Needed: the part that centres two tubes, one inside the other, in the top of a pool cleaner's body.

- Datum: the body's top face, heights upward.
- The body's bore is 38.9 mm at 0 and 38.4 mm at −26, and widens below that. Two opposite notches in the top are 5.2 mm wide and 3.1 mm deep. The thread outside has a root of 42 mm.
- A nut presses down from above, outside a diameter of 40.7 mm. A 40 mm thrust washer must lie at +2.
- The outer tube turns: its spigot, bored 31.4 mm, reaches down to −25 and tapers from 35.2 mm at +4 to 34.6 mm. A wrench on the hose loads its end with about 260 N sideways.
- The inner pipe is fixed: a 30 mm shoulder at −33.1, then 27.2 mm for 5 mm, then 26 mm, and a 27.2 mm bead from −19. It must click in at any angle and let go when pushed down by hand.
- Water passes between the tubes.
- Chlorine; 30,000 a year.

Two jobs meet here: a plain bearing and a set of springs. PP does both in chlorinated water, where acetal under tension would crack. It comes from a two-plate mould parted at the flange.

The outer sleeve is 35 mm long and gives the spigot 0.15 mm a side. Its wall is only about 1.5 mm, but it can give no more than 0.25 mm before it lies against the body. Six crush ribs just reach the body's bore, and give where the two mouldings come out tight. Where both come out loose, by 0.1 mm on each diameter, 0.1 mm of play a side stays, which is less than the spigot has anyway. A 2 mm flange lies under the nut, and two keys in the notches stop it turning.

Inside, four webs 2 mm thick carry a guide 30.6 mm across, and water passes between them. The guide stops the pipe's shoulder. Above it stand four fingers, 9 mm long, with hooks that reach 0.5 mm under the bead. Bending them that far strains them by about 2%, which PP bears. A push of about 35 N should free the pipe.

CAD program (CadQuery, mm):

```python
"""Locator. Origin on the axis at the sleeve's lower end, 33 mm below the body's top face; z points up. A station is a height that puts that face at 200."""

import math
import cadquery as cq

DRAFT = 0.6
FIT = 0.1  # a side, where one moulding is pushed into another
THREAD_D = 44
THREAD_DEPTH = 1
BODY_TOP = 200
CHAMBER_TO = 174
TOP_BORE_R, KEY_W, KEY_H = 19.2, 5, 3
INNER_R = 13
BEAD_R = 13.6
LOCATOR_H, LOCATOR_T, GUIDE_H, GUIDE_R = 35, 2, 5, 15.3
FINGERS, FINGER_W, FINGER_L, HOOK_L = 4, 9, 9, 3
WASHER_T = 2
SPIGOT_R = 17.6
JOURNAL_PLAY = 0.15
CRUSH_RIBS, CRUSH_RIB_H = 6, 0.25
SLOPE = math.tan(math.radians(DRAFT))
THREAD_R = THREAD_D / 2
ROOT_R = THREAD_R - THREAD_DEPTH
LOCATOR_AT = BODY_TOP + LOCATOR_T - LOCATOR_H
WASHER_AT = BODY_TOP + LOCATOR_T
SWIVEL_AT = WASHER_AT + WASHER_T


def outline(plane, *corners):
    """A closed sketch through corners (u, v)."""
    return cq.Workplane(plane).polyline(corners).close()


def turned(*corners, angle=360):
    """Half a section (radius, height), revolved about z."""
    return outline("XZ", *corners).revolve(angle, (0, 0, 0), (0, 1, 0))


def spigot_r(station):
    return SPIGOT_R - (SWIVEL_AT - station) * SLOPE


def top_bore_r(station):
    return TOP_BORE_R + (station - CHAMBER_TO) * SLOPE


def guide_bore():
    """The inside of the locator's guide and fingers, from the tips down. It passes the pipe's bead as far as the hooks."""
    bore_r, tip = BEAD_R + JOURNAL_PLAY, GUIDE_H + FINGER_L
    return (INNER_R + FIT, tip), (INNER_R + FIT + 0.05, tip - 0.6), (bore_r - FIT, tip - HOOK_L), (bore_r + FIT / 2, 1), (bore_r + 0.6, 0)


# Its sleeve is the lower bearing of the outer tube's spigot. Its guide holds the inner pipe, and water passes between the two
flange, tip = LOCATOR_H - LOCATOR_T, GUIDE_H + FINGER_L
outer, bore_r = top_bore_r(LOCATOR_AT) - CRUSH_RIB_H, spigot_r(LOCATOR_AT) + JOURNAL_PLAY
mouth_r = bore_r + LOCATOR_H * SLOPE

locator = (
    turned((GUIDE_R, 0), (GUIDE_R - tip * SLOPE, tip), *guide_bore())
    .faces(">Z")
    .edges(cq.selectors.RadiusNthSelector(-1))
    .fillet(0.5)
)

# Spring fingers; a push of about 35 N on the pipe's tip opens them.
half = BEAD_R * math.sin(math.pi / FINGERS - FINGER_W / 2 / GUIDE_R)
gap = (
    outline("YZ", (-half, GUIDE_H), (half, GUIDE_H), (half + 0.4, tip + 1), (-half - 0.4, tip + 1))
    .extrude(GUIDE_R + 1)
    .faces("<Z")
    .edges("|X")
    .fillet(1)
)
for k in range(FINGERS):
    locator = locator.cut(gap.rotate((0, 0, 0), (0, 0, 1), (k + 0.5) * 360 / FINGERS))

sleeve = turned(
    (bore_r, 0),
    (outer - 0.4, 0),
    (outer, 1.5),
    (outer + flange * SLOPE, flange),
    (ROOT_R, flange),
    (ROOT_R, LOCATOR_H),
    (mouth_r + 0.4, LOCATOR_H),
    (mouth_r, LOCATOR_H - 0.6),
)

# Crush ribs just reach the body's bore, and give where the two mouldings come out tight.
rib = turned(
    (outer - 0.5, 2),
    (outer + CRUSH_RIB_H + 6 * SLOPE, 6),
    (top_bore_r(BODY_TOP), flange),
    (outer - 0.5, flange),
    angle=4,
)
for k in range(CRUSH_RIBS):
    sleeve = sleeve.union(rib.rotate((0, 0, 0), (0, 0, 1), (k + 0.5) * 360 / CRUSH_RIBS - 2))

webs = (
    cq.Workplane("XY")
    .polarArray((GUIDE_R + bore_r) / 2, 0, 360, FINGERS)
    .rect(bore_r - GUIDE_R + 1, 2)
    .extrude(GUIDE_H - 1, taper=1)
)
keys = (
    cq.Workplane("YX", origin=(0, 0, flange))
    .pushPoints([(0, ROOT_R - 1.3), (0, 1.3 - ROOT_R)])
    .rect(KEY_W, 2)
    .extrude(KEY_H, taper=3)
)

result = sleeve.union(keys).union(webs).union(locator)
```
